This is the right half of a toy gripper's crossbar: it swings 49 degrees about an upright 3.6 mm pin, carries the right arm, and must make the left half turn equally the other way about a pin 15.06 mm from its own. Heights count from the plate below. The pivot pin's head is at 5.5 mm. A push link, its underside at 10.95 mm, drives a pin to be pressed into this part 15.5 mm outboard and 3 mm to the rear of the pivot; that pin's collar needs 1.35 mm under the link. The arm's underside is at 12.9 mm, and its split 3.6 mm pin, 32 mm outboard, points down with its barb's edge at 6.9 mm; its collar needs 1.35 mm under the arm. The push reaches 7.5 N. One per robot, 100,000 a year.

To drive the left half without another link, the hub carries a gear sector: module 1.25 on a 12-tooth circle, whose 15 mm centres suit the pins with 0.06 mm to spare. Four teeth cover the 49 degree swing. Backlash is kept low so that the hands move alike.

The push makes 7.5 N x 15.5 mm = 116 N mm. Half of it goes to the other side, 58 / 7.5 = 7.7 N on a tooth 3.4 mm wide. If only the left hand is held, all of it does: 116 / 7.5 = 15.5 N, or about 15 MPa at the tooth's root, still a light load for acetal, which also runs dry on the pins.

The hub is 5.3 mm high. With 0.1 mm free below and above, plate and pin head keep the long arm level. From there the beam, 4.5 mm thick, steps up 5 mm to meet the push link.

At the far end a boss rises to the arm. Its bore is 4.5 mm long and opens below into a wider room for the barb. The push pin's socket has crush ribs. All holes are upright, so the mould opens straight.

The part in CadQuery (millimetres):

```python
"""Carrier right. The origin is on the pivot's axis at the hub's underside, 0.1 above the plate; outboard is -x, the rear +y."""

import math
import cadquery as cq

O = (0, 0)


def polar(at, length, angle):
    return at[0] + length * math.cos(math.radians(angle)), at[1] + length * math.sin(math.radians(angle))


def heading(a, b):
    return math.degrees(math.atan2(b[1] - a[1], b[0] - a[0]))


def between(a, b):
    return b[0] - a[0], b[1] - a[1]


DRAFT = 0.6
PIN = 3.6
PLAY = 0.15  # on the diameter of a running pin
GRIP = 0.02
CRUSH, RIB_R, RIB_ANGLES = 0.1, 0.25, (30, 150, 270)  # each rib of a socket stands CRUSH into its peg
END_PLAY = 0.15
BARB_ROOM = 4.9
LINK_T = 4.5
COLLAR_T = 1.2
BEARING_L = LINK_T  # of a link on a snap pin
STEP = COLLAR_T + END_PLAY  # between two pinned links
AXLE_PIN_L = 10
BARREL_PIVOT = (65.5, 71.5)
SLAVE_AXIS = (BARREL_PIVOT[0], 56)
BLOCK_Z = 31.5
SECTOR_M, SECTOR_TEETH, SECTOR_W = 1.25, 12, 3.4  # of a whole wheel; each sector has four
CARRIER_PIVOT = (SECTOR_M * SECTOR_TEETH / 2 + 0.03, -19)
SHOULDER = (39.5, -19)
PUSH_PIN = (23, -16)
SHELF_H = 6.8
SHELF_Z = BLOCK_Z + SHELF_H
CARRIER_FLOAT = 0.1  # over the plate and under the pin's head, which keep a carrier level
CARRIER_Z, CARRIER_HUB = SHELF_Z + LINK_T + CARRIER_FLOAT, AXLE_PIN_L - LINK_T - 2 * CARRIER_FLOAT
PUSH_Z = SLAVE_AXIS[1] - LINK_T / 2
CARRIER_TOP = PUSH_Z - STEP
FOREARM_Z = 55.7
CARRIER_L, CARRIER_PUSH = SHOULDER[0] - CARRIER_PIVOT[0], between(CARRIER_PIVOT, PUSH_PIN)
CARRIER_RISE = CARRIER_TOP - CARRIER_Z
CARRIER_BELOW = [(-10, 0), (5.5, 0), (9.5, CARRIER_RISE - LINK_T), (45, CARRIER_RISE - LINK_T)]
CARRIER_BOSS = FOREARM_Z - STEP - CARRIER_Z


def outline(a, ra, b, rb, level):
    """A closed wire around two round ends, given by their centres and radii."""
    angle = heading(a, b)
    side = 90 + math.degrees(math.asin((rb - ra) / math.dist(a, b)))
    return (
        cq.Workplane("XY", origin=(0, 0, level))
        .moveTo(*polar(a, ra, angle + side))
        .threePointArc(polar(a, ra, angle + 180), polar(a, ra, angle - side))
        .lineTo(*polar(b, rb, angle - side))
        .threePointArc(polar(b, rb, angle), polar(b, rb, angle + side))
        .close()
        .val()
    )


def lean(length):
    return abs(length) * math.tan(math.radians(DRAFT))


def pad(a, ra, b, rb, bottom, top):
    """An outline raised from bottom to top, narrowing by the draft."""
    inset = lean(top - bottom)
    wires = [outline(a, ra, b, rb, bottom), outline(a, ra - inset, b, rb - inset, top)]
    return cq.Workplane(obj=cq.Solid.makeLoft(wires, True))


def turned(profile, at=O):
    """A profile of (radius, level) revolved about the vertical through at."""
    return cq.Workplane("XZ").polyline(profile).close().revolve(360, (0, 0), (0, 1)).translate((*at, 0))


def stud(at, d, a, b):
    """A round boss or hole, d across at level a and narrowing toward b."""
    return turned([(0, a), (d / 2, a), (d / 2 - lean(b - a), b), (0, b)], at)


def hole(at, d, a, b, lead=0.3, taper=True):
    """A cored hole with a lead-in at its mouth a."""
    throat = a + math.copysign(lead, b - a)
    return turned([(0, a), (d / 2 + lead, a), (d / 2 - taper * lean(lead), throat), (d / 2 - taper * lean(b - a), b), (0, b)], at)


def socket(at, a, b, d=PIN, grip=GRIP, lead=0.3):
    """A hole for a pressed peg of d. The peg crushes three ribs, which still grip when the hole is 0.1 too large."""
    bore = (d - grip) / 2
    throat = a + math.copysign(lead, b - a)
    room = turned([(0, a), (bore + lead, a), (bore, throat), (bore - lean(b - a), b), (0, b)], at)
    rib = [(0, throat), (RIB_R - CRUSH - 0.05, throat), (RIB_R, throat + math.copysign(0.5, b - a)), (RIB_R + lean(b - throat), b), (0, b)]
    for angle in RIB_ANGLES:
        room = room.cut(turned(rib, polar(at, d / 2 + RIB_R - CRUSH, angle)))
    return room


def sector(module, count, width, teeth, first, backlash=0.1, addendum=1.0):
    """Some teeth of an involute spur gear, 20 degrees, the first at the angle first; backlash in modules."""
    pitch_r, pressure = module * count / 2, math.radians(20)
    base, root, tip = pitch_r * math.cos(pressure), pitch_r - module * 1.25, pitch_r + module * addendum
    step = 360 / count

    def involute(angle):
        return math.tan(angle) - angle

    def half(r):
        return math.degrees((math.pi / 2 - backlash) / count + involute(pressure) - involute(math.acos(min(base / r, 1))))

    gap = root * math.cos(math.radians(step / 2 - half(root)))  # to the middle of a gap's flat floor
    profile = cq.Workplane("XY").moveTo(0, 0).lineTo(*polar(O, gap, first - step / 2))
    for k in range(teeth):
        angle = first + k * step
        rising = [polar(O, r, angle - half(r)) for r in (root, base, (base + tip) / 2, tip)]
        falling = [polar(O, r, angle + half(r)) for r in (tip, (base + tip) / 2, base, root)]
        profile = (
            profile.lineTo(*rising[0])
            .lineTo(*rising[1])
            .threePointArc(rising[2], rising[3])
            .lineTo(*falling[0])
            .threePointArc(falling[1], falling[2])
            .lineTo(*falling[3])
        )
    return profile.lineTo(*polar(O, gap, first + (teeth - 0.5) * step)).close().extrude(width)


low, pitch = CARRIER_RISE - LINK_T, 360 / SECTOR_TEETH
tooth = 180 - pitch / 4
shoulder = (CARRIER_L, 0)
catch = CARRIER_BOSS - BEARING_L

side_view = (
    cq.Workplane("XZ")
    .polyline([*CARRIER_BELOW, (45, CARRIER_BOSS), (CARRIER_L - 3.4, CARRIER_BOSS), (CARRIER_L - 4.6, CARRIER_RISE), (9, CARRIER_RISE),
        (4, CARRIER_HUB), (-10, CARRIER_HUB)])
    .close()
    .extrude(5, both=True)
)

carrier = (
    pad(O, 3.8, shoulder, 3.9, 0, CARRIER_BOSS)
    .intersect(side_view)
    .union(sector(SECTOR_M, SECTOR_TEETH, SECTOR_W, 4, tooth - 2 * pitch, backlash=0.04, addendum=0.9))
    .cut(hole(O, PIN + PLAY, CARRIER_HUB, 0, taper=False))
    # a running hole which narrows as its split pin does, with room for the barbs below
    .cut(hole(shoulder, PIN + PLAY, CARRIER_BOSS, catch))
    .cut(stud(shoulder, BARB_ROOM, low, catch))
    .union(pad((CARRIER_PUSH[0], 0), 3.6, CARRIER_PUSH, 3.6, low, CARRIER_RISE))
    .cut(socket(CARRIER_PUSH, CARRIER_RISE, low))
    .cut(stud((CARRIER_PUSH[0] + 7, 0), PIN, CARRIER_RISE, low))
)

# Turns the left piece into the right one.
result = carrier.mirror("YZ")
```
